On the output of a robot joint, three pins at 12 mm radius carry the planets and locate the driven link, 6,000 pins a year. In depths behind the flange's front face, each has a 3.99 mm hole in aluminium from 2 to 6.4 mm, opening into a 9 mm nest; a 4 x 7 x 7 needle cage from 7.25 to 14.25 mm, inside a planet whose 8.4 mm hub starts at 7.3 mm; and a 3 mm hole in a steel plate from 14.3 to 15.9 mm, while ahead of the face the link has a 4 mm hole 3 mm deep. The planet pushes with 706 N at peak, midway along the needles, which roll directly on the pin, and the pin must not creep either way.

Needles rolling on the pin need a hard, smooth track, so I turn it from 16MnCr5, case-harden it and grind it to 4 mm. The same diameter continues forward through the flange and stands 2.5 mm proud for the link.

A collar of 8.4 x 0.8 mm seats on the nest's floor at 6.4 mm and stops forward creep. Its back, at 7.2 mm, leaves the planet's hub 0.1 mm of end play. At the rear the pin steps down to 2.97 mm and enters the plate. That shoulder stands 0.05 mm off the plate and stops creep the other way, so the press in the flange can stay light, at 0.01 mm.

Even with no help from the plate, bending at the flange is 706 × 4.35 / 6.28 = 490 MPa, which the hardened pin bears. With the plate sharing the load it is less, and the aluminium hole is spared.

The part in FreeCAD (millimetres):

```python
"""Drive pin. z = 0 is the collar's face that bears on the flange, 6.4 mm behind the flange's front face; z grows toward the link.

Names that end in _Z are heights from the rear face of the actuator's base instead; the flange's front face is at 41 there.
"""

import FreeCAD as App
import Part
from FreeCAD import Vector

BODY_L = 40
EDGE = 0.2  # broken edges
LEAD_IN = 0.3  # chamfer on seats and spigots
OUTPUT_BEARING = (35, 44, 5)  # 6707-2RS: bore, outside, width; both rings are bonded, so the warm aluminium spreads both alike
LIP_T = 1
OUTPUT_BEARING_Z = BODY_L - LIP_T - OUTPUT_BEARING[2]
PIN_D = 4
PIN_TOP_Z = 43.5
GROOVE_W = 0.5
FLANGE_BACK_Z = OUTPUT_BEARING_Z - GROOVE_W
OUTPUT_FACE, PLANET_GAP = 6, 0.25  # the teeth stand so far off flange and back plate
PLANET_HUB_D, PLANET_HUB_L, END_PLAY = 8.4, 0.45, 0.1  # each side; the hubs give the raceway the cage's length
OUTPUT_PLANET_Z = FLANGE_BACK_Z - PLANET_GAP - OUTPUT_FACE
POST_Z = OUTPUT_PLANET_Z - PLANET_GAP
PLATE_NEST_Z = OUTPUT_PLANET_Z - PLANET_HUB_L - END_PLAY
PLATE_T = 1.9
PLATE_Z = POST_Z - PLATE_T
PIN_COLLAR_T, PIN_CHAMFER = 0.8, 0.4
FLANGE_NEST_Z = OUTPUT_PLANET_Z + OUTPUT_FACE + PLANET_HUB_L + END_PLAY + PIN_COLLAR_T
PIN_SHOULDER_Z, PIN_END_Z = PLATE_NEST_Z + 0.05, PLATE_Z + 0.05
PLATE_HOLE_D = 3
PIN_END_D = PLATE_HOLE_D - 0.03  # these three ends alone locate the back plate


def half_section(*corners):
    """The face of a turned piece, from (diameter, z) or (diameter, z, chamfer)."""
    points = []
    for before, here, after in zip(corners[-1:] + corners[:-1], corners, corners[1:] + corners[:1]):
        corner = Vector(here[0] / 2, 0, here[1])
        if len(here) == 2:
            points.append(corner)
        else:
            for d, z, *_ in (before, after):
                direction = Vector(d / 2, 0, z) - corner
                direction.normalize()
                points.append(corner + direction * here[2])
    return Part.Face(Part.makePolygon(points + points[:1]))


top, shoulder, end = (z - FLANGE_NEST_Z for z in (PIN_TOP_Z, PIN_SHOULDER_Z, PIN_END_Z))
section = half_section((0, end), (PIN_END_D, end, LEAD_IN), (PIN_END_D, shoulder), (PIN_D, shoulder, EDGE / 2), (PIN_D, -PIN_COLLAR_T),
                       (PLANET_HUB_D, -PIN_COLLAR_T), (PLANET_HUB_D, 0), (PIN_D, 0), (PIN_D, top, PIN_CHAMFER), (0, top))
pin = section.revolve(Vector(0, 0, 0), Vector(0, 0, 1), 360)

result = pin
Part.show(result)
```
